- Fills a cable trough in the back of a rolling C where its energy chain ends, so that a rubber lip which closes the trough always meets the same profile.
- Datum: the C's centre. The trough's floor is at 1,022 mm radius, and its walls are 57 mm apart. Its middle lies 62.5 mm to one side of the C's middle plane.
- Elsewhere an energy chain fills it, 52 mm wide, with its back at 1,058 mm radius.
- The free stretch runs from the chain's bracket at 56.6° to a belt clamp at 90.9°. A steel strip on the floor ends at 57°. Cables run on from the bracket to holes in the floor between 62° and 71°.
- The lip's edge stands at 1,059.5 mm radius; the C passes it at 25°/s.
- M6 holes in the floor at 73° and 88°, on the trough's middle.
- Must lift off for cable work. 150 a year.

To the lip, this part has to look like the chain. It is therefore 52 mm wide, with its back at 1,058.1 mm radius, which leaves 1.4 mm under the lip.

One constant section along an arc calls for an extruded channel, rolled to radius while soft, then aged and painted. It is open toward the trough's floor, with 2 mm walls, so the cables have room under it, and it rolls without a closed chamber to collapse.

It covers 57.1° to 90.5°, about 0.6 m. That clears the steel strip by nearly 2 mm and the belt clamp by about 7 mm. The side walls reach down to 0.1 mm above the floor. Two panel clips 34 mm high stand in the floor's holes and are bonded under the back, so the lid pulls off without tools and has no screw heads for the lip to catch.

The part in CadQuery (millimetres):

```python
"""Trough lid. The origin is the C's centre, with y along its axis; the brief's angles run from x toward -z, and are negative here."""

import cadquery as cq

ORBIT_CHAIN = (52, 35)
TROUGH_R = 1022
TROUGH_LID, TROUGH_LID_T = (-90.5, -57.1), 2  # closes the trough from the belt clamp to the chain
C_PORT_Y = 62.5
STRIP_T = 1


def trough_lid_section():
    half, foot, top = ORBIT_CHAIN[0] / 2, TROUGH_R + 0.1, TROUGH_R + STRIP_T + ORBIT_CHAIN[1] + 0.1
    side = [(top, half), (foot, half), (foot, half - TROUGH_LID_T), (top - TROUGH_LID_T, half - TROUGH_LID_T)]
    return side + [(r, -y) for r, y in reversed(side)]


def make_trough_lid():  # as high and wide as the chain, so that the trough is always full where it passes the lip
    return (
        cq.Workplane("XY", origin=(0, C_PORT_Y, 0))
        .polyline(trough_lid_section())
        .close()
        .revolve(TROUGH_LID[1] - TROUGH_LID[0], (0, 0, 0), (0, 1, 0))
        .rotate((0, 0, 0), (0, 1, 0), -TROUGH_LID[1])
    )


result = make_trough_lid()
```
